Water and grit must not enter the upper end of a greased steering slide, at 30,000 a year. The tube there has an open bore, 18.5 mm over the round and 13 mm over two flats, in a wall about 3 mm thick; the sliding bar inside comes within 4 mm of the tube's end, and trapped air can escape at the other end, so no pressure acts on the closure. The tube's end is welded into a yoke with a 2.5 mm fillet all round, which leaves only about 0.5 mm of the end face free beside the bore's round sides.

With no pressure to hold, a press fit in rubber is enough, and NBR tolerates the grease. It is compression moulded in a simple two-part mould.

The plug follows the bore's two-flat shape, 0.3 mm larger all round, so it grips and seals without glue. It is a shallow cup with a 2 mm wall, which yields as it is pushed in; a solid block would be much stiffer. An 0.8 mm chamfer starts it in the bore.

It enters 3.5 mm, which leaves 0.5 mm to the bar at its nearest. A 1.5 mm thick cap overlaps the tube's end by 0.5 mm and stops the plug from going deeper. The weld leaves no room for a wider one.

The part in FreeCAD (millimetres):

```python
"""End plug. Shuts the tube's upper end against water and grit"""

import math

import FreeCAD as App
import Part
from FreeCAD import Vector

bore = (18.5, 13)
plug_l, plug_wall, plug_bite, plug_rim, plug_cap_t = 3.5, 2, 0.3, 0.5, 1.5


def two_flat(d, flats):
    r, y = d / 2, flats / 2
    x = math.sqrt(r**2 - y**2)
    a, b, c, d = Vector(-x, -y, 0), Vector(x, -y, 0), Vector(x, y, 0), Vector(-x, y, 0)
    return Part.Face(
        Part.Wire(
            [
                Part.LineSegment(a, b).toShape(),
                Part.Arc(b, Vector(r, 0, 0), c).toShape(),
                Part.LineSegment(c, d).toShape(),
                Part.Arc(d, Vector(-r, 0, 0), a).toShape(),
            ]
        )
    )


def grown(size, by):
    return [across + 2 * by for across in size]


plug = two_flat(*grown(bore, plug_bite)).extrude(Vector(0, 0, -plug_l))
bottom = min(plug.Faces, key=lambda f: f.CenterOfMass.z)
plug = plug.makeChamfer(0.8, bottom.Edges)
plug = plug.cut(two_flat(*grown(bore, plug_bite - plug_wall)).extrude(Vector(0, 0, -plug_l)))
plug = plug.fuse(two_flat(*grown(bore, plug_rim)).extrude(Vector(0, 0, plug_cap_t)))

result = plug
Part.show(result)
```
